This is the belly of a drone, 3,000 a year. Nose at -y, z from the floor.

Its rim meets the canopy at z 222, 128 wide, or 191 over the arms' shoulders, y -102 to 100; a deck's underside is at z 220. Six 2 mm screws go up at (±30, -86), (±46, -42), (±50, 40). Every 60° from +x a 17 wide arm folds 85° down about a push-fit 3 x 22 pin, 86 out at z 212.5.

A battery 46.4 wide, z 179.6 to 219.7, its lower right edge bevelled 2.8, slides in from the tail through 6 mm hoops at y -29, 29 and 64, down to z 177.8. Leg drives, 21.8 x 20.6 at the deck and tapering 0.6° a side to 20.9 x 19.7 at z 176, pass through at (±36.6, 6).

Two 17.6 sonar bezels face forward at x ±13.3, z 190. A USB-C receptacle, 8.94 x 3.26, long side upright, opens left at (-29.6, -74, 190) for 12.35 x 6.5 plugs. A camera rail, its neck 17 wide and its front end at y -72, pulls 10 N on screws at (±5, -57), (±5, -18), with contacts at y -34.

This shell has many openings, so I mould it in PC-ABS with a 1.6 mm wall and let the core form every large opening that lies along the pull: six arm mouths, two leg windows and the battery's door. The door keeps a sloping corner that matches the battery's bevel.

Two features face sideways and get a slide each. One forms an upright nose with the sonar holes, the other the USB recess, 13 x 7.2 mm, with the receptacle's mouth flush with its floor. A pad and two ribs behind hold the receptacle for bonding.

The belly's flat underside is at z 176, so its inner face clears the hoops by 0.2 mm. Between them, ribs at x ±16 rise to z 179.5, and the battery slides from hoop to hoop without dropping.

The shoulders' inner walls pass about 0.4 mm from both ends of the two side arms' hinge pins, but only from the outer end of the other four. The inner ends of those four face the open hull: there only the push fit would hold them, and 2.3 mm of travel would free a pin from the frame's cheek at its other end. So a rib 1 mm thick and 4 mm wide rises from the shell's floor to z 215, 0.6 mm beyond each of these four ends. It stops a pin with 1.7 mm still in that cheek. Screw posts reach up to the deck and take the heads in deep wells.

CAD program (CadQuery, mm):

```python
"""Lower shell."""

import math
import cadquery as cq

DRAFT = 1
CLEAR = 2.3
GLUE = 0.1  # on diameter
WALL = 1.6
SEAM = 222
PLAN = [(0, 0), (0.25, 0.008), (0.47, 0.035), (0.63, 0.1), (0.8, 0.23), (0.94, 0.4),
        (1, 0.57), (0.95, 0.72), (0.78, 0.86), (0.52, 0.96), (0.26, 0.993), (0, 1)]
BOWL = [(SEAM, -102, 100, 64, 80), (216, -99.5, 99.5, 63.3, 72), (210, -94, 98, 61.5, 60),
        (204, -87.5, 95, 59, 52), (198, -80, 90, 54.5, 40), (194, -72, 84, 48.5, 22), (192.3, -62, 75, 40, 6)]
BELLY_FLOOR, BELLY_FRONT, BELLY_BACK, BELLY_HALF, BELLY_EDGE = 176, -82, 90, 30.5, 4.5
SHOULDER = [(47, 24, 241.4, 198, 13), (60, 17, 239, 199.5, 9), (73, 14.1, 238.6, 202, 7.5), (86, 13.3, 238.6, 205.4, 7.5), (99, 13.2, 238.6, 209.2, 7.5)]
SHOULDER_END = 95.5
MOUTH_HALF = 9
MOUTH_BACK = 78.5
HULL_SCREWS = [(s * x, y) for x, y in ((30, -86), (46, -42), (50, 40)) for s in (1, -1)]
SONAR_X = 13.3
SONAR_Z = 190
BEZEL_D = 17.6
USB_AT, USB_SIZE = (-29.6, -74, 190), (8.94, 3.26, 7)  # USB-C receptacle
USB_RECESS = (13, 7.2)  # for a USB-C plug's overmould, 12.35 x 6.5 at most
USB_SEAT, USB_RIB, USB_SLOT = 6, 1.3, 2.8  # the length that the receptacle is bonded over, and the two ribs that hold it
DECK = 2
DECK_UNDER = SEAM - DECK
HOOPS = (-29, 29, 64)
HOOP_W = 6
BAY_PLAY = 0.2
BATTERY_HALF = 23.2
BATTERY_FRONT = -59
BATTERY_UNDER = 179.6
BATTERY_KEY = 2.8
ARMS = 6
FOLD_X, PIN_END = 86, 11  # the hinge pins: their distance out, and their ends from the arm's middle
PIN_STOPS = [(60, 1), (120, -1), (240, 1), (300, -1)]  # the diagonal arms' angles, and the side of each pin's inner end
PIN_STOP_GAP, PIN_STOP_T, PIN_STOP_W, PIN_STOP_TOP = 0.6, 1, 4, 215
LEG_X = 41
LEG_Y = 6
HOUSING = (-15.3, 6.5, 10.3)  # inner side, outer side, half thickness
PAN_Y = -42
RAIL_NECK = 8.5
RAIL_ENDS = (-30, 29)
RAIL_SCREWS = [(x, y) for x in (-5, 5) for y in (-15, 24)]
CONTACT_Y = 8


def tan(degrees):
    return math.tan(math.radians(degrees))


def polar(r, degrees):
    return r * math.cos(math.radians(degrees)), r * math.sin(math.radians(degrees))


def sketch(points, z=0, at="XY"):
    """A polygon at height z over a plane. A third number rounds that corner."""
    ends = []
    for before, here, after in zip([points[-1], *points], points, [*points[1:], points[0]]):
        corner = cq.Vector(*here[:2])
        if len(here) < 3:
            ends.append((corner, None, corner))
            continue
        a, b = ((cq.Vector(*p[:2]) - corner).normalized() for p in (before, after))
        half = math.acos(a.dot(b)) / 2
        run = here[2] / math.tan(half)
        ends.append((corner + a * run, corner + (a + b).normalized() * (here[2] / math.sin(half) - here[2]), corner + b * run))
    outline = cq.Workplane(at).workplane(offset=z).moveTo(ends[0][0].x, ends[0][0].y)
    for (_, middle, end), following in zip(ends, [*ends[1:], ends[0]]):
        if middle is not None:
            outline = outline.threePointArc(middle, end)
        if (following[0] - end).Length > 1e-6:
            outline = outline.lineTo(following[0].x, following[0].y)
    return outline.close().val()


def inset(points, distance):
    """The same polygon, drawn in all round."""
    turn = math.copysign(1, sum(a[0] * b[1] - a[1] * b[0] for a, b in zip(points, [*points[1:], points[0]])))
    result = []
    for before, here, after in zip([points[-1], *points], points, [*points[1:], points[0]]):
        a = (cq.Vector(*here[:2]) - cq.Vector(*before[:2])).normalized()
        b = (cq.Vector(*after[:2]) - cq.Vector(*here[:2])).normalized()
        shift = cq.Vector(-a.y - b.y, a.x + b.x) * (turn * distance / (1 + a.dot(b)))
        convex = math.copysign(1, a.cross(b).z * turn)
        result.append((here[0] + shift.x, here[1] + shift.y, *(max(r - convex * distance, 0.2) for r in here[2:])))
    return result


def rect(x0, x1, y0, y1, *radius):
    return [(x0, y0, *radius), (x1, y0, *radius), (x1, y1, *radius), (x0, y1, *radius)]


def both(half):
    """A polygon that is symmetric in x, from its right half."""
    return [*half, *((-p[0], *p[1:]) for p in half[::-1] if p[0])]


def drafted(points, z0, z1, draft=DRAFT, at="XY"):
    """A block that narrows from z0 to z1."""
    return cq.Solid.makeLoft([sketch(points, z0, at), sketch(inset(points, abs(z1 - z0) * tan(draft)), z1, at)], True)


def peg(d, z0, z1):
    """A round boss or core pin at each hull screw: d across at z0, widening down to z1."""
    length = z0 - z1
    cone = cq.Solid.makeCone(d / 2, d / 2 + length * tan(DRAFT), length, cq.Vector(0, 0, z0), cq.Vector(0, 0, -1))
    return cq.Workplane("XY").pushPoints(HULL_SCREWS).eachpoint(lambda place: cone.moved(place))


def turned(shape, angle, y=0):
    return shape.moved(cq.Location((0, y, 0), (0, 0, 1), angle))


def round_arms(shape):
    return [turned(shape, 360 / ARMS * k) for k in range(ARMS)]


def contour(z, nose, tail, half):
    """One level of the hull."""
    points = both([(half * u, nose + (tail - nose) * t) for u, t in PLAN])
    points = points[len(PLAN) - 1:] + points[:len(PLAN) - 1]
    return (
        cq.Workplane("XY", origin=(0, 0, z))
        .spline(points, periodic=True, parameters=list(range(len(points) + 1)), makeWire=True)
        .val()
    )


def skin(depth=0.0):
    """The bowl, depth under the outer face."""
    sections = []
    for z, nose, tail, half, slope in BOWL:
        down, inward = polar(depth, slope) if z != SEAM else (0, depth * 1.05)
        sections.append(contour(z + down, nose + inward, tail - inward, half - inward))
    return cq.Solid.makeLoft(sections)


def shoulder(depth=0.0):
    """The lower half of the shoulder that holds an arm's root."""
    root = cq.Solid.makeLoft([
        sketch(both([(half - depth, SEAM), (half - depth - (SEAM - under) * tan(1.5), under + depth * 1.04, 3.6 - depth)]), x, "YZ")
        for x, half, _, under, _ in SHOULDER
    ])
    end = cq.Plane((SHOULDER_END - depth, 0, SEAM), (0, 1, 0), (1, 0, -tan(2)))
    return root.cut(cq.Workplane(end).rect(100, 100).extrude(20).val())


def belly(depth=0.0):
    """The battery bay. Its front, which carries the sonars, stands upright."""
    def plan(half, back, front):
        return inset(both([(half - 4, front, 6), (half, front + 14, 20), (half, back, 8)]), depth)

    bay = cq.Solid.makeLoft([
        sketch(plan(BELLY_HALF, BELLY_BACK, BELLY_FRONT + depth / 3), BELLY_FLOOR + depth),
        sketch(plan(BELLY_HALF + 4.5, BELLY_BACK + 1, BELLY_FRONT), SEAM),
    ], True)
    return cq.Workplane(obj=bay).faces("<Z").edges().fillet(BELLY_EDGE - depth).val()


def hull(depth=0.0):
    """The lower half of the hull as one solid, depth under the outer face."""
    return skin(depth).fuse(belly(depth)).fuse(*round_arms(shoulder(depth)))


def battery_key(depth=0.0):
    """The bevel along the pack's lower right edge, depth under its face. Door and hoops fill that corner, so the pack goes in one way only"""
    x = BATTERY_HALF - BATTERY_KEY - depth * math.sqrt(2)
    return (
        cq.Workplane("XZ", origin=(0, 110, 0))
        .polyline([(x - 5, BATTERY_UNDER - 5), (x + 10, BATTERY_UNDER - 5), (x + 10, BATTERY_UNDER + 10)])
        .close()
        .extrude(220)
        .val()
    )


def lower_openings():
    """Mouths for the arms, windows for the leg drives and the battery's door."""
    def opening(points, under):
        return drafted(points, under, SEAM + 1, -DRAFT)

    mouth = opening(rect(MOUTH_BACK, 99, 0.25 - MOUTH_HALF, MOUTH_HALF - 0.25), 200)
    window = opening(rect(LEG_X + HOUSING[0] + 0.2, LEG_X + HOUSING[1] - 0.2, -HOUSING[2] + 0.2, HOUSING[2] - 0.2, 1), BELLY_FLOOR - 1)
    door = opening(rect(-BATTERY_HALF - 0.1, BATTERY_HALF + 0.1, BELLY_BACK - 8, 104), BATTERY_UNDER - 0.2)
    return [*round_arms(mouth), *(turned(window, a, LEG_Y) for a in (0, 180)), door.cut(battery_key(-BAY_PLAY))]


def usb_window():
    """The receptacle's seat, and the plug's recess, whose floor is flush with the mouth."""
    mouth = cq.Plane(USB_AT, (0, 0, 1), (-1, 0, 0))
    seat = drafted(centred([size + GLUE for size in USB_SIZE[:2]], 1.25), -USB_SEAT, 0, -0.55, mouth)
    recess = drafted(centred(USB_RECESS, 1), 0, 6, -DRAFT, mouth)
    return cq.Workplane(obj=seat).union(recess)


def centred(size, radius=2):
    return rect(-size[0] / 2, size[0] / 2, -size[1] / 2, size[1] / 2, radius)


floor = BELLY_FLOOR + WALL
inside = cq.Workplane("XY").union(peg(7, DECK_UNDER, 192))
x, y, z = USB_AT  # a pad behind the plug's recess, and a rib on each side of the receptacle
top, half = z + USB_RECESS[0] / 2 + USB_RIB, USB_RECESS[1] / 2 + USB_RIB
inside = inside.union(drafted(rect(x - 4, x + USB_RIB, y - half, y + half), top, BELLY_FLOOR, -0.55))
for side in (1, -1):
    flanks = sorted((y + side * USB_SLOT / 2, y + side * (USB_SLOT / 2 + USB_RIB)))
    inside = inside.union(drafted(rect(x, x + USB_SEAT - 0.3, *flanks), top - 2, BELLY_FLOOR, -0.55))
for angle, side in PIN_STOPS:  # a rib keeps each hinge pin in where its end faces the open hull
    near = PIN_END + PIN_STOP_GAP
    flanks = sorted((side * near, side * (near + PIN_STOP_T)))
    rib = drafted(rect(FOLD_X - PIN_STOP_W / 2, FOLD_X + PIN_STOP_W / 2, *flanks), PIN_STOP_TOP, 192, -0.55)
    inside = inside.union(turned(rib, angle))
inside = inside.intersect(hull(WALL / 2), clean=False)
ends = [BATTERY_FRONT, *(y + side * (HOOP_W / 2 + 0.5) for y in HOOPS for side in (-1, 1)), BELLY_BACK - 2.5]
for y0, y1 in zip(ends[::2], ends[1::2]):  # the battery slides on these from hoop to hoop
    inside = inside.union(
        cq.Workplane("XY", origin=(0, (y0 + y1) / 2, floor - 0.5))
        .pushPoints([(-16, 0), (16, 0)])
        .box(1.1, y1 - y0, BATTERY_UNDER - floor + 0.4, centered=(True, True, False))
    )

part = cq.Workplane(obj=hull()).clean().cut(hull(WALL), clean=False).union(inside, clean=False)
part = part.union(
    cq.Workplane("XY", origin=(0, PAN_Y + RAIL_ENDS[0] - 2.1, BELLY_FLOOR + 0.5 - 1.7))
    .box(2 * (RAIL_NECK - 0.2), 3.8, 1.7, centered=(True, True, False))
    .edges("|Z")
    .fillet(1),
    clean=False,
)
for opening in [*lower_openings(), usb_window()]:
    part = part.cut(opening, clean=False)
part = part.cut(peg(4.3, DECK_UNDER - 1.5, 190), clean=False)
part = part.cut(
    cq.Workplane("XY", origin=(0, 0, 215)).pushPoints(HULL_SCREWS).circle(CLEAR / 2).extrude(SEAM - 215),
    clean=False,
)
part = part.cut(
    cq.Workplane("XZ", origin=(0, BELLY_FRONT + 4, SONAR_Z))
    .pushPoints([(-SONAR_X, 0), (SONAR_X, 0)])
    .circle((BEZEL_D + GLUE) / 2)
    .extrude(5),
    clean=False,
)
part = part.cut(
    cq.Workplane("XY", origin=(0, PAN_Y + CONTACT_Y, BELLY_FLOOR - 1))
    .box(10, 10, 4, centered=(True, True, False))
    .edges("|Z")
    .fillet(1),
    clean=False,
)
part = part.cut(
    cq.Workplane("XY", origin=(0, PAN_Y, BELLY_FLOOR - 1)).pushPoints(RAIL_SCREWS).circle(CLEAR / 2).extrude(WALL + 2),
    clean=False,
)

result = part
```
